The sliding arm of a vial autosampler carries a rack of glass-filled PBT, driven by a motor that stands well below it; the part wanted is the pinion that joins the two, 3,000 a year. From the motor's mounting face, the 5 mm shaft has a flat 0.5 mm deep from 7 mm up to its end at 22 mm, two steel rods cross at 36.5 to 41.5 mm with a 13 mm gap centred on the shaft, the rack (module 0.8, 20° pressure angle, pitch line 7.2 mm from the axis) spans 45.5 to 49.5 mm, and a lid closes the space at 51 mm. The motor gives 0.18 N m either way, and no oil or grease is allowed, as the rack runs above the vials.

The shaft ends 23.5 mm short of the rack, so the pinion is a 43 mm long sleeve with its teeth at the top. Acetal slides dry on the glass-filled PBT, and injection moulding makes sleeve, teeth and D-shaped bore in one piece.

The pitch line at 7.2 mm gives 18 teeth. They are 5 mm wide, 0.5 mm more than the rack at each side, so small errors in height do no harm. At full torque they carry 180 / 7.2 = 25 N, or 25 / (4 × 0.8 × 0.31) = 25 MPa at the root.

Between the rods the sleeve is just under 11 mm across and clears each by about 1 mm. Above the shaft it is cored to keep the wall even.

Its lower end stands on the step where the flat begins. The bore narrows from 5.25 to 4.95 mm and grips the last 6 mm of the shaft. There the outside is 8 mm across, for a steel spring ring that keeps the fit tight as the acetal relaxes.

CAD program (build123d, mm):

```python
"""Reach pinion; Z = 0 is the underside of its teeth, 45 mm above the motor's mounting face."""

from math import acos, cos, degrees, pi, radians, sin, tan
from build123d import *

CUT = Mode.SUBTRACT
DRAFT = 0.6
MODULE = 0.8
PINION_TEETH = 18


def polar(r, angle):
    return r * cos(radians(angle)), r * sin(radians(angle))


def outline(points, radius=0, grow=0):
    """A polygon, grown all round and with rounded corners."""
    with BuildSketch() as sketch:
        Polygon(*points, align=None)
        if grow:
            offset(amount=grow, kind=Kind.INTERSECTION)
        if radius:
            fillet(sketch.vertices(), radius)
    return sketch.sketch


def rectangle(x0, x1, y0, y1, radius=0, grow=0):
    return outline([(x0, y0), (x1, y0), (x1, y1), (x0, y1)], radius, grow)


def pad(sketch, z0, z1, angle=DRAFT, mode=Mode.ADD):
    """Extrudes a sketch from z0 to z1; its sides lean in by the draft angle."""
    solid = Solid.extrude(sketch.face(), (0, 0, z1 - z0))
    if angle:
        solid = solid.draft(solid.faces().sort_by(Axis.Z)[1:-1], Plane.XY, angle if z1 > z0 else -angle)
    return add(Pos(0, 0, z0) * solid, mode=mode)


def boss(d, z0, z1, angle=DRAFT, mode=Mode.ADD):
    """A round boss or cored hole, d across at z1 and wider by its draft at z0."""
    root = d / 2 + abs(z1 - z0) * tan(radians(angle))
    return turned([(0, z0), (root, z0), (d / 2, z1), (0, z1)], mode)


def turned(points, mode=Mode.ADD):
    """Revolves a profile of (radius, height) about Z."""
    return add(Solid.revolve(Plane.XZ * outline(points).face(), 360, Axis.Z), mode=mode)


def gear(module, teeth, tip=1, root=1.25, play=0.1):
    """A 20 degree involute wheel with a tooth on +X; tip, root and play are in modules."""
    pitch = module * teeth / 2
    base, top, foot = pitch * cos(radians(20)), pitch + tip * module, pitch - root * module

    def flank(r, side, k=0):
        roll = acos(min(base / r, 1))
        half = (pi / 2 - play) / teeth + tan(radians(20)) - radians(20) - tan(roll) + roll
        return polar(r, 360 * k / teeth + side * degrees(half))

    with BuildLine() as tooth:
        for side in (-1, 1):
            ThreePointArc(flank(max(base, foot), side), flank(pitch, side), flank(top, side))
            if base > foot:
                Line(flank(foot, side), flank(base, side))
        Line(flank(top, -1), flank(top, 1))
        Line(flank(foot, 1), flank(foot, -1, 1))
    return Face(Wire([place * edge for place in PolarLocations(0, teeth).local_locations for edge in tooth.edges()]))


def shaft_section(d):
    """A 5 mm motor shaft with its flat."""
    with BuildSketch() as section:
        Circle(d / 2)
        add(rectangle(-3, 3, d / 2 - 0.5, 3), mode=CUT)
    return section.sketch


with BuildPart() as pinion:
    pad(gear(MODULE, PINION_TEETH), 0, 5, 0)
    boss(10, 0, -24, 1)
    boss(7.6, -24, -38, 1)  # a spring ring keeps it tight on the shaft
    pad(shaft_section(5.25), -38, -29, 0.9, CUT)
    pad(shaft_section(4.95), -29, -23, 0, CUT)
    boss(5.5, 5, -23, 1, CUT)

result = pinion.part
```
